- Foot under an empty housing that stands loose on the lid of an electronics cabinet.
- The housing is 570 mm long and weighs about 5 kg. Its underside is flat over a width of 236 mm; beyond that it curves up.
- Each end of the housing has an air slit in its lower edge that must stay free.
- The cabinet's lid is flat, powder coated, 600 × 750 mm. It mustn't be scratched when the housing is pushed about.
- A cloth should reach under the housing's edge.
- The foot is joined to the housing; there are no holes for screws in either.
- 20 a year.

Four separate feet would do, but each has to be placed by hand, and the thin skin above would carry the load at four points. One frame spreads it and is placed once.

I rout it from 12 mm ABS sheet, which is soft enough not to scratch the lid and takes glue well. It is 220 mm wide, so it stays on the flat part of the underside. It is 542 mm long, so it ends 14 mm short of the housing at each end and leaves the air slits free. From outside the housing seems to float, and 12 mm is enough for a cloth.

The middle is cut out and leaves a rim 20 mm wide. That saves little, but the housing then rests along its edges, and a small bump in the lid inside the rim doesn't make it rock. On a lid that is twisted or arched it can still rock a little.

The model, in build123d:

```python
"""Box plinth."""

import math
from build123d import *

CUT = Mode.SUBTRACT


def path(corners):
    """The closed wire through corners (x, y) or (x, y, radius)."""
    ends = []
    for before, corner, after in zip([corners[-1], *corners], corners, [*corners[1:], corners[0]]):
        p = Vector(corner[:2])
        u, v = (Vector(before[:2]) - p).normalized(), (Vector(after[:2]) - p).normalized()
        radius, half = corner[2] if len(corner) > 2 else 0, math.radians(u.get_angle(v)) / 2
        ends.append((p + u * (radius / math.tan(half)), p + (u + v).normalized() * (radius / math.sin(half) - radius), p + v * (radius / math.tan(half))) if radius else (p, None, p))
    edges = []
    for (start, middle, end), (following, _, _) in zip(ends, [*ends[1:], ends[0]]):
        if middle is not None:
            edges.append(Edge.make_three_point_arc(start, middle, end))
        if (following - end).length > 1e-6:
            edges.append(Edge.make_line(end, following))
    return Wire(edges)


class Contour(BaseSketchObject):
    """A polygon with rounded corners."""

    def __init__(self, corners, mode=Mode.ADD):
        face = Face(path(corners))
        super().__init__(face if face.normal_at().Z > 0 else -face, mode=mode)


def pad(corners, z0, z1, mode=Mode.ADD):
    """Extrudes the outline from z0 to z1."""
    with BuildSketch(Plane.XY.offset(z0)) as outline:
        Contour(corners)
    extrude(outline.sketch, z1 - z0, mode=mode)


def slab(x0, x1, y0, y1, z0, z1, radius=0, mode=Mode.ADD):
    pad([(x0, y0, radius), (x1, y0, radius), (x1, y1, radius), (x0, y1, radius)], z0, z1, mode)


BOX_DEPTH = 570
BOX_PLINTH = 12

with BuildPart() as plinth:
    slab(-110, 110, 14, BOX_DEPTH - 14, 0, BOX_PLINTH, 12)
    slab(-90, 90, 34, BOX_DEPTH - 34, 0, BOX_PLINTH, 12, CUT)

result = plinth.part
```
